- Adjusts the play between an idler gear and a large gear in a robot's joint, then holds the idler there.
- Fixed stub: 24 mm journal, 26 mm long, above a 38 mm shoulder at z = 0, with an M8 thread in its end. Its centre lies 0.3 mm to the side of the idler's nominal centre, square to the line between the gears.
- Idler bearing: 30 mm bore, 23.8 mm wide. Its inner ring rests on that shoulder and is 41 mm across.
- A circlip in the idler, directly above the bearing, leaves 50 mm free inside its lugs.
- A 31 mm washer under an M8 screw closes the stack.
- Radial load: 13.7 kN at peak, square to the line between the gears.
- It is set from above, with the gears in place. 300 a year.

Turning a sleeve whose bore is off centre is the simplest fine adjustment. With the bore 0.3 mm out, to match the stub, a turn either way moves the idler toward or away from the gear by up to 0.3 mm.

At the nominal setting the load passes through the stub's centre and has no lever. At the worst setting it turns the sleeve with 13.7 kN × 0.3 mm = 4.1 N m, which the clamped M8 screw holds easily.

The sleeve is turned from C45 and its 24 mm bore opened off centre on the mill. That leaves a wall of 2.7 to 3.3 mm under the bearing. It starts 0.5 mm above the stub's shoulder, so the screw's force goes through the bearing's inner ring. A 40 mm collar presses on that ring only. The 46 mm flange above it stays inside the circlip's lugs and has two 4 mm holes for a pin spanner.

The part in CadQuery (millimetres):

```python
"""Idler eccentric. Turned on its stub, it moves the idler into the large gear; the end washer then clamps it. The stub's shoulder lies at z = 167 here."""

import cadquery as cq

PLAY = 0.04  # a quarter of it comes off the diameter that carries the bearing
WIDTH_3206 = 23.8
LEAD_IN = 0.5

MESH_TRAVEL = 0.3
GEAR_TOP = 192
DRIVE_SEAT = 152
PINION_START = 13
STUB_JOURNAL = 24
IDLER_START = DRIVE_SEAT + PINION_START
IDLER_SHOULDER = 2

IDLER_BEARING = IDLER_START + IDLER_SHOULDER
IDLER_BEARING_TOP, ECCENTRIC_TOP = IDLER_BEARING + WIDTH_3206, GEAR_TOP + 2
ECCENTRIC_START = IDLER_BEARING + 0.5

journal = (
    cq.Workplane("XY", origin=(0, 0, ECCENTRIC_START))
    .circle((30 - PLAY / 4) / 2)
    .extrude(IDLER_BEARING_TOP - ECCENTRIC_START)
    .faces("<Z")
    .edges()
    .chamfer(LEAD_IN)
)
shoulder = cq.Workplane("XY", origin=(0, 0, IDLER_BEARING_TOP)).circle(40 / 2).extrude(1)
rim = (
    cq.Workplane("XY", origin=(0, 0, IDLER_BEARING_TOP + 1))
    .circle(46 / 2)
    .extrude(ECCENTRIC_TOP - IDLER_BEARING_TOP - 1)
    .edges("%CIRCLE")
    .chamfer(LEAD_IN)
)
top = cq.Workplane("XY", origin=(0, 0, ECCENTRIC_TOP))

# A bore with a lead-in at its mouth.
part = (
    journal.union(shoulder)
    .union(rim)
    .copyWorkplane(top)
    .pushPoints([(MESH_TRAVEL, 0)])
    .hole(STUB_JOURNAL)
    .faces("<Z")
    .edges(cq.selectors.RadiusNthSelector(0))
    .chamfer(LEAD_IN)
)

result = (
    part.copyWorkplane(top)
    .pushPoints([(0, 39 / 2), (0, -39 / 2)])
    .hole(4, ECCENTRIC_TOP - IDLER_BEARING_TOP)  # for a pin spanner
)
```
